The hollow mast of a mobile wrapping robot is 250 mm deep and 240 mm wide outside, stands from 225 to 2,490 mm above the floor, and is welded from two sides, of which this is the left. Inside it, carriage wheels 20 mm wide run on the rear wall between 84 and 104 mm from the centre plane, with 270 N each; the carriage's arms pass out through the rear at 72 to 80 mm, and a cable conduit on the left arm at 70 to 82 mm. Braking and overhang bend this side with 450 N m at the foot. M6 screws hold front panels 94 mm from the centre plane, at heights of 320, 580, 650, 1,095, 1,540, 1,985 and 2,430 mm. A control box is screwed on at 78 and 172 mm behind the front face, 1,190 and 1,535 mm up, with cables entering at 125 mm (1,352 up) and 95 mm (1,420 up). Two M3 screws of its terminal block end at the mast's outer face, 125 mm behind the front face, 1,280 and 1,316 mm up, and need room for their tips. Limit switches inside, at 262 and 2,453 mm, are screwed on from the front, each with two M3 screws 94 mm from the centre plane, 5.5 mm above and below its middle. Yearly quantity: 200.

I make the side as a channel of 3 mm S235, laser cut and bent on a brake. The flat web alone has 3 x 220² / 6 = 24,200 mm³, so 450 N m gives 19 MPa; strength is no issue.

The wheels set the corners. With 15 mm outside radius, the rear lip has a flat from 105 down to 84 mm from the centre plane, just enough for a 20 mm wheel. Its edge at 84 mm stays 4 mm clear of the carriage's arms, and 2 mm clear of the cable conduit. The front lip is the same and takes the panels.

A flat 220 mm wide and over 2 m long can drum and bulge. Two beads, 2 mm deep and 1,800 mm long, stiffen it lengthwise by some 30%, but add nothing across its width, where it bends first. There the 3 mm sheet must do alone, and it does: a push of 300 N in the middle moves it by about 0.5 mm. The beads are still drawn, but the side can do without them, and leaving them out saves pressing them.

The front lip and web have 8.75 mm holes for M6 clinch nuts, since nobody can hold a nut inside a closed mast. Two 20 mm holes pass the box's cables, two 7 mm holes in the web leave room for the tips of its terminal block's screws, and four 7 mm holes in the front lip let a driver reach the limit switches' screws.

CAD program (CadQuery, mm):

```python
"""Left mast side. z is the height above the floor, and y = 0 the mast's centre plane, with this side at -y.
x runs rearward; the mast's front face is at x = -140."""

import cadquery as cq

CLINCH = {4: (5.4, 7.9, 2), 6: (8.75, 11, 4)}  # a clinch nut's hole, outside and height
EDGE_BREAK = 0.3  # of cut edges that a hand meets


def grid(xs, ys):
    return [(x, y) for x in xs for y in ys]


def pair(half, middle=0):
    return middle - half, middle + half


PLATE_T = 8
FLOOR_Z = 207
FLOOR_TOP = FLOOR_Z + PLATE_T
PORT_D = 20
TERMINAL_SCREWS = pair(18)
SENSOR_HOLES = grid([-11], pair(5.5))
SENSOR_GAP = 3
MAST_FRONT, MAST_REAR, MAST_HALF, MAST_T, MAST_R = -140, 110, 120, 3, 15
MAST_X, MAST_IN = (MAST_FRONT + MAST_REAR) / 2, MAST_HALF - MAST_T
FOOT_T = 10
MAST_TOP = 2490
MAST_Z = FLOOR_TOP + FOOT_T
MAST_H = MAST_TOP - MAST_Z
LIP_Y = 84
BEADS, BEAD_Z, BEAD_W, BEAD_H = pair(77, MAST_X), (640, 2440), 5, 2
PANEL_Y = 94
PORT_PANEL_SCREWS, MAST_PANEL_SCREWS = grid(pair(PANEL_Y), (320, 580)), grid(pair(PANEL_Y), range(650, MAST_TOP, 445))
PANEL_SCREWS = PORT_PANEL_SCREWS + MAST_PANEL_SCREWS
LIMIT_Z = pair(MAST_H / 2 - 37, MAST_Z + MAST_H / 2)
TROLLEY_Y = 72
TROLLEY_OUT = TROLLEY_Y + PLATE_T
BOX_BACK_SCREWS = grid(pair(47, MAST_X), (1190, 1535))
BOX_JUNCTION_Z = 1298
BOX_PORTS, BOX_JUNCTION_SCREWS = [(MAST_X, 1352), (MAST_X - 30, 1420)], [(MAST_X, BOX_JUNCTION_Z + z) for z in TERMINAL_SCREWS]


def block(inset):
    """The channel's outside as a full block, or its inside if inset by the sheet's thickness."""
    return (
        cq.Workplane("XY", origin=(MAST_X, inset - MAST_HALF, MAST_Z))
        .box(MAST_REAR - MAST_FRONT - 2 * inset, MAST_HALF - LIP_Y - inset, MAST_H, centered=(True, False, False))
        .edges("|Z and <Y")
        .fillet(MAST_R - inset)
    )


def bead(x, y):
    """A bead's body, which narrows from y inward."""
    length = BEAD_Z[1] - BEAD_Z[0] - BEAD_W
    foot = BEAD_W + 2 * BEAD_H
    return (
        cq.Workplane("XZ", origin=(x, y, sum(BEAD_Z) / 2))
        .slot2D(length + foot, foot, 90)
        .workplane(offset=-BEAD_H)
        .slot2D(length + BEAD_W, BEAD_W, 90)
        .loft(ruled=True)
    )


def pins(points, d, plane, origin, reach=20):
    return cq.Workplane(plane, origin=origin).pushPoints(points).circle(d / 2).extrude(reach, both=True)


wall = "XZ", (0, -MAST_IN, 0)
front = "YZ", (MAST_FRONT, 0, 0)

# Sheet that is too large for the tumbler is brushed: its outline loses its edge on both sides.
channel = (
    block(0)
    .cut(block(MAST_T))
    .faces("<Z or >Z or >Y")
    .edges()
    .filter(lambda edge: edge.Length() > 2 * MAST_T)
    .chamfer(EDGE_BREAK)
)

for x in BEADS:
    channel = channel.union(bead(x, -MAST_IN)).cut(bead(x, -MAST_HALF))

channel = (
    channel
    .cut(pins([(y, z) for y, z in PANEL_SCREWS if y < 0], CLINCH[6][0], *front, 5))
    .cut(pins(BOX_BACK_SCREWS, CLINCH[6][0], *wall))
    .cut(pins(BOX_PORTS, PORT_D, *wall))
    .cut(pins(BOX_JUNCTION_SCREWS, 7, *wall))  # room for the tips of the screws that hold the control box's terminal block
    .cut(pins([(x - TROLLEY_OUT - SENSOR_GAP, z + y) for z in LIMIT_Z for x, y in SENSOR_HOLES], 7, *front, 5))  # for the driver, to the limit switches
)

result = channel
```
